A folding plastic carry handle swings on the ends of a jack's M12 cross shaft, one eye on each side. We need the piece that lets the shaft's nut be fully tightened while the eye still turns.

Datum is the outer face of the frame plate, which has a 16 mm hole round the shaft. The eye's web starts 0.3 mm out, is 2.5 mm thick and has an 18.5 mm bore, round which a raised face stands 0.1 mm nearer the plate. Outside the web the eye opens to a 22.5 mm recess, up to 7.3 mm from the plate. The thin M12 nut, 18 mm across flats, bears on our piece.

The handle carries a jack of up to 11 kg, so about 55 N an eye. The piece must also keep the eye from slipping off sideways. 200,000 a year, for damp garages.

The nut's force has to go past the plastic, so this is a steel sleeve with a flange, clamped between nut and plate. The sleeve is 3 mm long. With the web 2.6 mm thick at its raised face, that leaves the eye 0.4 mm of end play however hard the nut is turned.

Its 18.2 mm outside runs in the 18.5 mm bore and still covers the plate's 16 mm hole, with a ring 1.1 mm wide to stand on. The 12.2 mm bore passes over the thread.

The flange is 21.8 mm across and 1.5 mm thick. It is wider than the eye's bore, so it holds the handle on, and it sits inside the recess. The nut rests fully on it.

The carrying load is trivial, and the nut's torque can be limited to suit the narrow ring, so soft cold-heading steel C10C is enough. The simple stepped shape is headed rather than cut, and zinc plated against damp.

The model, in FreeCAD:

```python
"""Handle bush."""

import FreeCAD as App
import Part
from FreeCAD import Vector

EYE_BORE = 18.5
EYE_WEB = 2.5  # without the 0.1 mm raised face round the bore

HANDLE_BUSH_L = EYE_WEB + 2
HANDLE_BUSH = [
    (6.1, 0),
    (EYE_BORE / 2 - 0.15, 0),
    (EYE_BORE / 2 - 0.15, EYE_WEB + 0.5),
    (10.9, EYE_WEB + 0.5),
    (10.9, HANDLE_BUSH_L),
    (6.1, HANDLE_BUSH_L),
]

points = [Vector(r, 0, z) for r, z in HANDLE_BUSH]
profile = Part.Face(Part.makePolygon(points + points[:1]))
result = profile.revolve(Vector(0, 0, 0), Vector(0, 0, 1), 360)

Part.show(result)
```
